In a lifting table, two cross shafts each carry a pair of bell-crank levers. One arm of each lever pushes a lifting link, the other takes a tie rod. The lever swings 22.6° either side of level.

Measured from the shaft's axis:
- Link pin at 78 mm; rod pin at 70 mm, 95° further round. Both are 20 mm pins, pressed in and overhung, and loaded 10 mm off the lever's faces.
- A position sensor needs an M6 target screw 52 mm out, on the line to the link pin.
- The shaft is a steel tube turned to 36 mm, with a 38 mm shoulder for the lever. The link's near face is 22.5 mm from that shoulder; the pin's 2 mm collar goes between.
- The floor plate lies 55 mm below the axis.

Loads reach 2.6 kN at the link pin and 3.0 kN at the rod pin. The lever must be fixed to the tube for good. We need 800 a year.

Flat plate suits this lever: every feature runs straight through. I laser-cut it from S355, weld it to the tube and then ream both pin seats in line with the opposite lever, because welding moves them.

The overhung pins set the thickness. At 20 mm, the 3.0 kN rod load presses the seat's edge with about 50 MPa, and 2.5 mm remain for the pin's collar and play.

The eyes have a 20 mm radius. At the bottom of the swing the link pin is 30 mm below the axis, so its eye passes the floor plate by 5 mm. The boss has a 34 mm radius round a 36.4 mm hole, which slips over the tube for welding. Across that hole the link load's 203 N m gives about 16 MPa.

A 25 mm radius joins the arms. All levers get the M6 hole, so one blank serves every place.

The part in build123d (millimetres):

```python
"""Lift lever."""

import math
from build123d import *

PIN_D = 20
LEAD = 0.5
LEVER_T = 20
KNEE_ARM = 78
TOP_ARM = 70
ARM_SPREAD = 95
LEVER_BOSS_R = 34
EYE_R = 20
TUBE_END_D = 36
WELD_PLAY = 0.4
TARGET_ARM = 52


def sin(degrees):
    return math.sin(math.radians(degrees))


def cos(degrees):
    return math.cos(math.radians(degrees))


def polar(r, degrees, centre=(0, 0)):
    return centre[0] + r * cos(degrees), centre[1] + r * sin(degrees)


LOW = (Align.CENTER, Align.CENTER, Align.MIN)


def rounded(*points):
    """A polygon; a third number rounds that corner."""
    with BuildSketch() as shape:
        with BuildLine():
            Polyline(*[p[:2] for p in points], close=True)
        make_face()
        for x, y, r in (p for p in points if len(p) > 2):
            fillet(shape.vertices().sort_by_distance((x, y, 0))[0], r)
    return shape.sketch


def blade(r0, r1, long, way=0):
    """Two round ends joined by their tangents; the first lies at the origin."""
    lean, tip = math.degrees(math.acos((r0 - r1) / long)), polar(long, way)
    with BuildSketch() as shape:
        with BuildLine():
            ThreePointArc(polar(r0, way + lean), polar(-r0, way), polar(r0, way - lean))
            Line(polar(r0, way - lean), polar(r1, way - lean, tip))
            ThreePointArc(polar(r1, way - lean, tip), polar(r1, way, tip), polar(r1, way + lean, tip))
            Line(polar(r1, way + lean, tip), polar(r0, way + lean))
        make_face()
    return shape.sketch


def turned(*points):
    """A solid of revolution about z from its radii and heights."""
    with BuildPart() as part:
        with BuildSketch(Plane.XZ):
            add(rounded(*points))
        revolve(axis=Axis.Z)
    return part.part


def shaft(profile):
    return turned((0, profile[0][1]), *profile, (0, profile[-1][1]))


def plate_of(outline, t, holes=(), seats=()):
    """A flat piece with through holes, given as diameter and places. Seats are holes with a lead-in at each mouth."""
    with BuildPart() as part:
        extrude(outline, amount=t, dir=(0, 0, 1))
        for d, places in holes:
            with Locations(*places):
                Cylinder(d / 2, t, align=LOW, mode=Mode.SUBTRACT)
        for d, places in seats:
            bore = shaft([(d / 2 + LEAD, 0), (d / 2, LEAD), (d / 2, t - LEAD), (d / 2 + LEAD, t)])
            with Locations(*places):
                add(bore, mode=Mode.SUBTRACT)
    return part.part


LEVER_PINS = [(KNEE_ARM, 0), polar(TOP_ARM, ARM_SPREAD)]

with BuildSketch() as outline:
    add(blade(LEVER_BOSS_R, EYE_R, KNEE_ARM))
    add(blade(LEVER_BOSS_R, EYE_R, TOP_ARM, ARM_SPREAD))
    fillet(outline.vertices().sort_by_distance((*polar(LEVER_BOSS_R * 1.3, ARM_SPREAD / 2), 0))[0], 25)

result = plate_of(outline.sketch, LEVER_T, [(TUBE_END_D + WELD_PLAY, [(0, 0)]), (6, [(TARGET_ARM, 0)])], [(PIN_D, LEVER_PINS)])  # M6 for the switches' target
```
